When an outward-opening crate door is pushed shut, it must stop flush with the wall around it. Door and wall are both 6 mm clear acrylic, with a 2 mm gap between the door's free edge and the wall, and both have 1 mm chamfers at that gap. The stop sits on the inside, behind one free corner of the door, and is fixed to the wall. Its room on the wall is a strip 39 mm wide beside the gap, free for 40 mm of height. Someone knocking on the door from outside can put 53 N on a single stop. It should hardly be seen, and the dog rubs against it. Each door has two, which makes 600 a year.

To be nearly invisible and need no screws, the stop is clear cast acrylic, cemented to the wall. It can be routed from the same 6 mm sheet as the wall, so it costs little.

A plain plate of 50 x 32 mm does the job. I place it with 18 mm on the wall and 30 mm behind the door. Less its own chamfer and the wall's, the cemented strip is 16 x 30 mm. If the door bears at the plate's far end, 40 mm from the middle of the joint, 53 N gives 53 × 40 / 1280 = 1.7 MPa, little for solvent cement.

The corners are rounded to 6 mm and the edges chamfered by 1 mm on both faces, because the dog's coat passes over them. Only the exposed edges are polished.

CAD program (FreeCAD, mm):

```python
"""Door stop."""

import FreeCAD as App
import Part
from FreeCAD import Vector

T = 6  # cast sheet, accepted from 5.6 to 6.35
EASE = 1  # chamfer on both faces of the stop, as on the wall and door
STOP_L = 50
STOP_H = 32
STOP_R = 6


def is_level(edge):
    return abs(edge.Vertexes[0].Z - edge.Vertexes[-1].Z) < 1e-6


def eased(sheet):
    """A piece of sheet with every edge chamfered on both faces."""
    return sheet.makeChamfer(EASE, [e for e in sheet.Edges if is_level(e)])


stop = Part.makeBox(STOP_L, STOP_H, T, Vector(-STOP_L / 2, 0, 0))
stop = stop.makeFillet(STOP_R, [e for e in stop.Edges if not is_level(e)])

result = eased(stop)
Part.show(result)
```
